Inside a robot's elbow, two panel sockets must stand where the arm's cables arrive. Design what carries them.

Datum: midway between two M5 threads, 16 mm apart in x, on a milled face. x is forward, z up, y outward from the face.

- Power socket, thread M32: centre x 0, z 51, panel face at y 87.
- Signal socket, thread M20: x −42, z 61, same panel face.
- Both face back toward the milled face and are held by nuts from the outer side, 38 and 26 mm across flats.
- Plugging in pushes outward with up to 80 N.
- The elbow's cover passes close in front of the threads: its inner wall is at x 16 where z is −8, and at x 22 where z is 4.

The place is dry and closed. 600 a year.

The panel stands 87 mm from its only fixing and parallel to it. So one strip of sheet with two bends will do: a foot on the milled face, a web outward, and an upright for the sockets. It is 3 mm DC01, cut by laser, bent and zinc-plated.

The strip is 40 mm wide. A push of 80 N on the signal socket acts 61 mm above the screws. The foot is weakest across their two 5.5 mm holes, where 27 mm of width remain beside the cut corner: 80 × 61 / (27 × 3²/6) = 120 MPa. The socket also sits 42 mm to the side, which twists the foot: 3 × 80 × 42 / (27 × 3²) = 41 MPa of shear. Together that is √(120² + 3 × 41²) = 139 MPa, and DC01 may yield from 140 MPa on. But this is only in the skin of the sheet; the whole section gives way at half as much load again, so the foot holds.

The signal socket lies 42 mm to the side, so the upright has a flag there instead of a wider strip throughout. The holes are 32.4 and 20.4 mm. Just under the flag the larger one leaves only 5 mm of sheet on each side, too little by itself for a push on the signal socket. The power socket, clamped by its nut, bridges the hole, so that nut is tightened before anything is plugged in. The foot's lower front corner is cut off at a slant, because a square one would touch the cover.

CAD program (CadQuery, mm):

```python
"""Plug bracket. The brief's datum lies at (62, -30, 17) here; the axes point the same ways."""

import cadquery as cq

CLEARANCE = {3: 3.4, 4: 4.5, 5: 5.5, 6: 6.6, 8: 9, 10: 11, 12: 13.5, 16: 18}

MOTOR_GAP = 76  # from the seat of the elbow's gearbox to that of its motor, which is the milled face
AXIS_3_SEAT = -106
MOTOR_3_SEAT = AXIS_3_SEAT + MOTOR_GAP
PLUG_SHEET, PLUG_STRAP, PLUG_FACE = 3, (42, 82), 57
ARM_SOCKET_HOLES = [((62, 68), 32), ((20, 78), 20)]  # place and thread, for power and for signals
PLUG_BRACKET_SCREWS = [(54, 17), (70, 17)]  # M5

PLUG_FOOT, PLUG_WEB, PLUG_TOP = 9, 30, 94
PLUG_FLAG = [(PLUG_STRAP[0], 62), (PLUG_STRAP[0], PLUG_TOP), (4, PLUG_TOP), (4, 62)]  # carries the socket for signals
PLUG_CORNER = [(PLUG_STRAP[1] - 6, PLUG_FOOT), (PLUG_STRAP[1], PLUG_FOOT), (PLUG_STRAP[1], PLUG_FOOT + 12)]  # cut off to clear the cover
SOCKET_PLAY = 0.4

t = PLUG_SHEET
foot_plane = cq.Workplane("XZ", origin=(0, MOTOR_3_SEAT, 0))
face_plane = cq.Workplane("XZ", origin=(0, PLUG_FACE, 0))

# The strap, bent twice
bracket = (
    cq.Workplane("YZ", origin=(PLUG_STRAP[0], 0, 0))
    .polyline([
        (MOTOR_3_SEAT, PLUG_FOOT),
        (MOTOR_3_SEAT, PLUG_WEB + t),
        (PLUG_FACE, PLUG_WEB + t),
        (PLUG_FACE, PLUG_TOP),
        (PLUG_FACE + t, PLUG_TOP),
        (PLUG_FACE + t, PLUG_WEB),
        (MOTOR_3_SEAT + t, PLUG_WEB),
        (MOTOR_3_SEAT + t, PLUG_FOOT),
    ])
    .close()
    .extrude(PLUG_STRAP[1] - PLUG_STRAP[0])
)
for y, z, radius in [
    (MOTOR_3_SEAT, PLUG_WEB + t, 2 * t),
    (MOTOR_3_SEAT + t, PLUG_WEB, t),
    (PLUG_FACE + t, PLUG_WEB, 2 * t),
    (PLUG_FACE, PLUG_WEB + t, t),
]:
    bend = cq.selectors.NearestToPointSelector((sum(PLUG_STRAP) / 2, y, z))
    bracket = bracket.edges(bend).fillet(radius)

flag = face_plane.polyline(PLUG_FLAG).close().extrude(-t).edges("|Y and <X").fillet(5)
bracket = bracket.union(flag)

bracket = bracket.cut(foot_plane.polyline(PLUG_CORNER).close().extrude(-t))
for spot, across in ARM_SOCKET_HOLES:
    bracket = bracket.cut(face_plane.center(*spot).circle((across + SOCKET_PLAY) / 2).extrude(-t))
bracket = bracket.cut(foot_plane.pushPoints(PLUG_BRACKET_SCREWS).circle(CLEARANCE[5] / 2).extrude(-t))

result = bracket
```
